- One of the posts that hold a quadcopter's top plate 23 mm above its middle plate. It also serves as the nut for the screw that clamps an arm.
- From below, an M3 screw reaches 7 mm into it. From above, another M3 screw reaches 4 or 6 mm in, depending on the post's place.
- A side panel's eye, with a 5.4 mm bore, must slide down over the post from the top.
- Motor thrust tries to pry the arm's clamping plates apart, which pulls on the lower screw with up to 150 N.
- Both screws are undone and tightened again at repairs.
- Dry outdoor use.
- 40,000 a year, four to an aircraft.

With a 5.4 mm eye sliding over it, the post can be 5 mm thick and keep 0.2 mm of play all round. An M3 thread then leaves a 1 mm wall, which suits 6061-T6. Steel would only add mass.

The smallest section is the end face, where a 0.3 mm chamfer and the middle plate's 3.2 mm hole leave a ring of 4.4 over 3.2 mm to bear, or 7.2 mm². Tightening loads it far more than thrust does: at 0.6 N·m, the most to use here, an M3 screw pulls with some 1,000 N (torque over 0.2 times the diameter). With the whole 150 N on top that is about 160 MPa, against a yield of at least 240 MPa for 6061-T6.

Each end is drilled 9 mm deep and threaded for 8 mm, so the 7 mm screw can't bottom out before it clamps. Both ends are alike, so nobody can fit the post upside down. Between the holes 5 mm stays solid.

It is a round piece that a bar lathe with a driven cutter turns, drills, taps, mills and parts off, which is what 40,000 a year calls for. The chamfer leads the panel's eye on.

A plain round post gives a spanner no hold, so undoing one screw can turn it and loosen the other. This one therefore has two flats, 4 mm apart and 4 mm long, milled in the solid middle, where they thin no threaded wall. The side panels hide the flats until the top plate is off, so both must come off before an arm's screw is undone. Undoing the top screws can still loosen the lower ones, so tighten each lower screw again, with a spanner on the flats, before the panels go back.

CAD program (CadQuery, mm):

```python
"""Short standoff."""

import cadquery as cq

BOTTOM_Z, BOTTOM_T = 6, 2
ARM_Z, ARM_T = BOTTOM_Z + BOTTOM_T, 5
MIDDLE_Z, MIDDLE_T = ARM_Z + ARM_T, 2
DECK_Z = MIDDLE_Z + MIDDLE_T
TOP_Z = 38
POST_D = 5
POST_THREAD, POST_DRILL, POST_CHAMFER = 8, 9, 0.3
FLATS, FLATS_L = 4, 4  # distance apart, for a 4 mm spanner, and length
length = TOP_Z - DECK_Z

post = cq.Workplane("XY").circle(POST_D / 2).extrude(length).edges("%CIRCLE").chamfer(POST_CHAMFER)
for end in ("<Z", ">Z"):
    post = post.faces(end).workplane().hole(3, POST_THREAD)
    post = post.faces(end).workplane().hole(2.5, POST_DRILL)

# flats between the holes
flats = (
    cq.Workplane("XY", origin=(0, 0, length / 2))
    .pushPoints([(way * (FLATS + POST_D) / 2, 0) for way in (1, -1)])
    .box(POST_D, POST_D, FLATS_L)
)

result = post.cut(flats)
```
